- One of two runners on which a 7.3 kg unmanned helicopter lands and slides.
- Held in two spring legs. Each ends in a clasp with a 7.1 mm bore, 16 mm long; the clasps' centres are 224 mm apart.
- Datum: the rear clasp's centre. The craft's centre of gravity lies 45 mm ahead of it.
- The runner must reach at least 80 mm behind the centre of gravity and 200 mm ahead of it.
- It must ride over grass and gravel when the craft lands moving forwards.
- Worst static case: the whole weight, 72 N, on a stone midway between the clasps.
- Outdoors, -10 to 40 °C; scraped daily.
- 200 a year.

A round bar fills the clasps and needs only one bend. At 7 mm it leaves 0.1 mm in the bore for adhesive. With 72 N on a stone at mid-span, the moment is 72 × 224 / 4 = 4 N m and the stress 120 MPa, under half of what 6061-T6 bears before it yields.

The straight run is 332 mm long. It starts 43 mm behind the rear clasp, so it reaches 88 mm behind the centre of gravity and 244 mm ahead. The front then turns up through 32° and ends in a 10 mm straight tip, 11 mm higher, which rides over grass.

The 40 mm bend radius stretches the outer fibre by 3.5 / 40 = 9 %, about as much as this temper takes without cracking. Both ends have 1 mm chamfers. Paint is masked off where the adhesive goes.

CAD program (CadQuery, mm):

```python
"""Skid. x aft, z up; the origin is the centre of the bar's rear end, 43 mm behind the rear clasp's centre."""

import math

import cadquery as cq

SKID_D = 7
SKID_RUN = 332
SKID_BEND_R = 40
SKID_BEND = 32
SKID_TIP = 10

bend = math.radians(SKID_BEND)

path = (
    cq.Workplane("XZ")
    .moveTo(0, 0)
    .lineTo(-SKID_RUN, 0)
    .tangentArcPoint(
        (-SKID_BEND_R * math.sin(bend), SKID_BEND_R * (1 - math.cos(bend))),
        relative=True,
    )
    .line(-SKID_TIP * math.cos(bend), SKID_TIP * math.sin(bend))
)

result = (
    cq.Workplane("YZ")
    .circle(SKID_D / 2)
    .sweep(path)
    .faces("%PLANE")
    .edges()
    .chamfer(1)
)
```
